Ten loose cables run along the underside of a vehicle's main housing, close to propeller inlets that could draw them in.

- Hold ten cables, 5 mm across, five on each side of the middle, running fore and aft.
- Fitters must lay them in and take them out by hand, without threading.
- The guide hangs under a bracket 12 mm thick (fore and aft), with a flat underside about 40 mm wide.
- One M5 screw comes up through the middle of that flat into the housing; it may hold the guide too.
- The guide must not turn on the screw.
- Room: 45 mm to each side of the screw, and 20 mm down from the flat, screw head included.
- Under water all its life.
- 50 a year.

Snap-in lanes spare the fitters any threading. Each lane is a 5.2 mm round channel with a 4.2 mm throat, so a 5 mm jacket squeezes past and stays. The mouths widen downward to lead the cable in.

Five lanes a side at 6.5 mm pitch leave 1.3 mm webs, thin enough to give a little. The first lane is 9 mm from the middle, clear of the screw's head. The bar comes to 80 x 18 x 14 mm, and with the head below it stays within the 20 mm.

The M5 screw already there holds it through a 5.5 mm hole. Two lips on top, 4 mm high, straddle the 12 mm bracket with 0.6 mm of play and keep the guide from turning. PA12 is tough enough for the webs to flex, and sintering forms undercut lanes without tooling.

The model, in CadQuery:

```python
"""Lead guide. Hangs under a cradle on its screw; the leads snap in, clear of the thrusters' inlets"""

import cadquery as cq

SIDES = (1, -1)  # port, starboard
CLEAR = {2.5: 2.9, 3: 3.4, 4: 4.5, 5: 5.5, 6: 6.6}  # clearance holes
LEAD_D = 5
AXIS_Z = 229
CRADLE_T = 12
CRADLE_FLAT = 64
GUIDE, GUIDE_LANES, GUIDE_THROAT = (80, 18, 14), [9 + 6.5 * k for k in range(5)], 4.2
LANE_Z = AXIS_Z - CRADLE_FLAT - GUIDE[2] + 3.5
UP = (True, True, False)


def mirrored(half):
    """The corners at x > 0, followed by their mirror image."""
    return half + [(-x, y) for x, y in reversed(half)]


lane = LANE_Z - AXIS_Z + CRADLE_FLAT
throat = mirrored([(GUIDE_THROAT / 2 + 0.7, -4), (GUIDE_THROAT / 2, -2), (GUIDE_THROAT / 2, 0)])

guide = (
    cq.Workplane("XY")
    .box(*GUIDE, centered=UP)
    .translate((0, 0, -GUIDE[2]))
    .edges("|Y")
    .fillet(0.8)
)
for x in [s * x for s in SIDES for x in GUIDE_LANES]:
    guide = guide.cut(
        cq.Workplane("XZ", origin=(x, 0, lane))
        .circle(LEAD_D / 2 + 0.1)
        .extrude(GUIDE[1], both=True)
        .polyline(throat)
        .close()
        .extrude(GUIDE[1], both=True)
    )

lips = (
    cq.Workplane("XY")
    .box(24, GUIDE[1], 4, centered=UP)
    .cut(cq.Workplane("XY").box(24, CRADLE_T + 0.6, 4, centered=UP))
)
guide = guide.union(lips).pushPoints([(0, 0)]).hole(CLEAR[5])

result = guide
```
